- Turns at 12 rpm about a level axis, clockwise seen from the open end, lifts loose M4 x 8 screws and drops them onto a feed rail on that axis.
- Datum: the open end, z = 0. It runs 1 mm from a hopper wall whose round mouth is 120 mm across.
- Rail: reaches in to z = 25, and stays within 30 mm of the axis.
- Shaft behind: its flange lies at z = 36, with a 12 mm pilot 5 mm long and three M4 threads on a 14 mm radius.
- Drive: a steel pinion below, 20 teeth, module 1.5, 20 degrees, 90 mm from the axis, from z = 3.5 to 12.5. The ratio is 5:1.
- Load: 8 N m when a screw jams and the motor stalls.
- Runs dry and should be quiet; 200 a year.

Acetal runs dry against a steel pinion and is quiet under falling screws. At 200 a year a mould doesn't pay, so the drum is turned from rod, milled out and hobbed.

The ratio gives 100 teeth, with a 150 mm pitch circle, on a ring 12 mm wide. Stalled, a tooth carries 8 / 0.075 = 107 N over 8.5 mm of contact: about 19 MPa, which acetal bears.

The room inside is 126 across, wider than the mouth, so screws that fall in stay in. It is 30 deep, which leaves 5 mm behind the rail and a 6 mm floor for the pilot and three countersunk screws.

Eight vanes lean 28 degrees the way the drum turns, and so keep their screws until they are over the rail. They reach in to a radius of about 44, well clear of the rail's 30. Fillets of 5.5 mm at their roots suit the cutter.

The part in FreeCAD (millimetres):

```python
"""Drum. Its open end lies on z = 0. The vanes lean the way it turns, so they keep the screws until they are over the rail."""

import math
import FreeCAD as App
import Part
from FreeCAD import Vector

UP = Vector(0, 0, 1)
DOWN = Vector(0, 0, -1)
CLEAR = {3: 3.4, 4: 4.5, 5: 5.5, 6: 6.6, 8: 9}  # ISO 273, medium
MODULE = 1.5
DRUM_TEETH = 100
BACKLASH = 0.15
DRUM_D = 136
DRUM_L = 36
DRUM_RIM = 12
DRUM_DEPTH = 30
VANES, VANE_T, VANE_L, VANE_LEAN, DRUM_BORE = 8, 4, 20, 28, 126
DRUM_SCREWS = [(14 * math.cos(a), 14 * math.sin(a)) for a in map(math.radians, (90, 210, 330))]
BEARING = (12, 28, 8)  # 6001, which carries the shaft behind; the shaft's pilot has the same diameter as its bore


def teeth(count):
    """An involute wheel of 20 degrees, with a tooth on +x."""
    pitch_r = MODULE * count / 2
    base_r, root_r, tip_r = pitch_r * math.cos(math.radians(20)), pitch_r - 1.25 * MODULE, pitch_r + MODULE

    def roll(r):
        a = math.acos(min(base_r / r, 1))
        return math.tan(a) - a

    def half(r):
        return (math.pi * MODULE / 2 - BACKLASH) / (2 * pitch_r) + roll(pitch_r) - roll(r)

    def at(r, side, k):
        a = 2 * math.pi * (k % count) / count + side * half(r)
        return Vector(r * math.cos(a), r * math.sin(a), 0)

    edges = []
    for k in range(count):
        edges += [
            Part.Arc(at(root_r, -1, k), at(pitch_r, -1, k), at(tip_r, -1, k)).toShape(),
            Part.LineSegment(at(tip_r, -1, k), at(tip_r, 1, k)).toShape(),
            Part.Arc(at(tip_r, 1, k), at(pitch_r, 1, k), at(root_r, 1, k)).toShape(),
            Part.LineSegment(at(root_r, 1, k), at(root_r, -1, k + 1)).toShape(),
        ]
    return Part.Face(Part.Wire(edges))


def drilled(d, depth, way, points):
    """Holes in a face that looks along way."""
    return [Part.makeCylinder(d / 2, depth, p, -way) for p in points]


def coned(d, way, points):
    return [Part.makeCone(d / 2, 0, d / 2, p, -way) for p in points]


def countersunk(m, depth, way, points):
    """For ISO 10642 heads."""
    return drilled(CLEAR[m], depth, way, points) + coned(2.24 * m, way, points)


def on_z(z, points):
    return [Vector(x, y, z) for x, y in points]


def vane():
    """The vane on +x, which runs out through the wall of the bore."""
    a, b = Vector(-VANE_L, -VANE_T / 2, 0), Vector(VANE_L, -VANE_T / 2, 0)
    c, d = Vector(VANE_L, VANE_T / 2, 0), Vector(-VANE_L, VANE_T / 2, 0)
    outline = Part.Wire([
        Part.LineSegment(a, b).toShape(),
        Part.Arc(b, Vector(VANE_L + VANE_T / 2, 0, 0), c).toShape(),
        Part.LineSegment(c, d).toShape(),
        Part.LineSegment(d, a).toShape(),
    ])
    solid = Part.Face(outline).extrude(UP * DRUM_DEPTH)
    place = App.Placement(Vector(DRUM_BORE / 2, 0, 0), App.Rotation(UP, 180 - VANE_LEAN))
    return solid.transformed(place.toMatrix())


drum = teeth(DRUM_TEETH).extrude(UP * DRUM_RIM)
drum = drum.fuse(Part.makeCylinder(DRUM_D / 2, DRUM_L)).removeSplitter()

room = Part.makeCylinder(DRUM_BORE / 2, DRUM_DEPTH)
room = room.cut([vane().rotated(Vector(0, 0, 0), UP, 360 * i / VANES) for i in range(VANES)])
room = room.Solids[0]
# the upright edges where the vanes meet the wall
corners = [
    e for e in room.Edges
    if abs(e.CenterOfMass.z - DRUM_DEPTH / 2) < 0.01
    and math.hypot(e.CenterOfMass.x, e.CenterOfMass.y) > DRUM_BORE / 2 - 0.01
]
room = room.makeFillet(5.5, corners)

drum = drum.cut(room)
drum = drum.cut(drilled(BEARING[0], DRUM_L, DOWN, [Vector(0, 0, 0)]))
for tool in countersunk(4, DRUM_L - DRUM_DEPTH, DOWN, on_z(DRUM_DEPTH, DRUM_SCREWS)):
    drum = drum.cut(tool)

result = drum.removeSplitter()
Part.show(result)
```
